- Hand-turned part that locks the height of a telescopic camera pole.
- Zero is the top end of the lower tube's sleeve; up is positive.
- Sleeve: M25 x 1 outside thread from -18 to 0; a 26.5 mm collar below -20.
- A split plastic cone, 22.4 mm across, sits in the sleeve's mouth round the 19.05 mm upper tube. Its flat top stands at +6 when it grips.
- To hold 100 N the cone must be pushed down with about 255 N.
- The upper tube slides through this part. Its end cap comes down on it, so anything above +11 costs travel.
- Used outdoors, often, without tools.
- 60 a year.

The part has to pull on the sleeve and push on the cone, so it is a sleeve nut with an inner shoulder. The shoulder lies 22 mm from its lower end. With the cone at +6, that end stands at -16: 16 mm of thread are engaged, and 4 mm remain above the collar for tightening.

Above the shoulder are 6 mm of solid, up to +12. With the nut a turn open that is +13, which costs 2 mm of travel. The opening there is 19.5 mm, which clears the tube by 0.2 mm a side.

Outside it is 28 mm across and 28 long, enough for a full grip. Friction on thread and cone asks about 1.1 N m, or 79 N at the rim. On a smooth outside wet fingers, with a friction of about 0.2, would have to squeeze with some 200 N from each side: they slip. So it has a straight knurl of 0.8 mm pitch, 0.4 mm deep, cut from chamfer to chamfer before the bore is turned. Skin keys into the ridges: taken as a friction of about 0.5, that asks some 80 N from each side. The ribbed 28 mm cap of a drinks bottle takes about as much torque. The wall over the thread is only 1.5 mm, but 255 N on that ring is about 2 MPa, and about 3 MPa on the 1.1 mm that the knurl leaves.

Aluminium keeps weight off the pole. Turning bore, thread and shoulder in one chucking makes the push square to the cone. The top edge has a 1.5 mm chamfer for the hand.

The model, in FreeCAD:

```python
"""Lock nut. Its z counts up from its own lower end, which stands at -16 from the sleeve's top end when the cone grips; LOCK_NUT_Z and COLLET_Z are heights above the floor."""

import FreeCAD as App
import Part
from FreeCAD import Vector

UPPER_D = 19.05
LOCK_THREAD = 25
LOCK_NUT_Z = 1000
LOCK_NUT_L = 28
LOCK_NUT_D = 28
KNURL_GROOVES = 110  # 0.8 mm pitch
KNURL_DEPTH = 0.4
COLLET_Z = 1012.5
COLLET_L = 9.5


def section(*corners):
    """The half section of a turned piece: corners (diameter, z), or (diameter, z, chamfer)."""
    points = []
    for i, (d, z, *edge) in enumerate(corners):
        corner = Vector(d / 2, 0, z)
        if edge:
            for other in (corners[i - 1], corners[(i + 1) % len(corners)]):
                along = Vector(other[0] / 2, 0, other[1]) - corner
                along.normalize()
                points.append(corner + along * edge[0])
        else:
            points.append(corner)
    return Part.Face(Part.makePolygon(points + points[:1]))


LOCK_SHOULDER = COLLET_Z + COLLET_L - LOCK_NUT_Z

nut = section((LOCK_THREAD, 0), (LOCK_NUT_D, 0, 0.5), (LOCK_NUT_D, LOCK_NUT_L, 1.5), (UPPER_D + 0.45, LOCK_NUT_L), (UPPER_D + 0.45, LOCK_SHOULDER), (LOCK_THREAD, LOCK_SHOULDER)).revolve(Vector(0, 0, 0), Vector(0, 0, 1), 360)

r = LOCK_NUT_D / 2
root = Vector(r - KNURL_DEPTH, 0, 0)
profile = Part.makePolygon([root, Vector(r + 0.05, -0.38, 0), Vector(r + 0.05, 0.38, 0), root])  # leaves crests 0.1 wide
groove = Part.Face(profile).extrude(Vector(0, 0, LOCK_NUT_L))  # the grooves run out in both chamfers
# turned a degree, so that no groove's root lies on the seam of the revolved faces
grooves = [groove.rotated(Vector(0, 0, 0), Vector(0, 0, 1), 1 + i * 360 / KNURL_GROOVES) for i in range(KNURL_GROOVES)]
nut = nut.cut(grooves)

result = nut
Part.show(result)
```
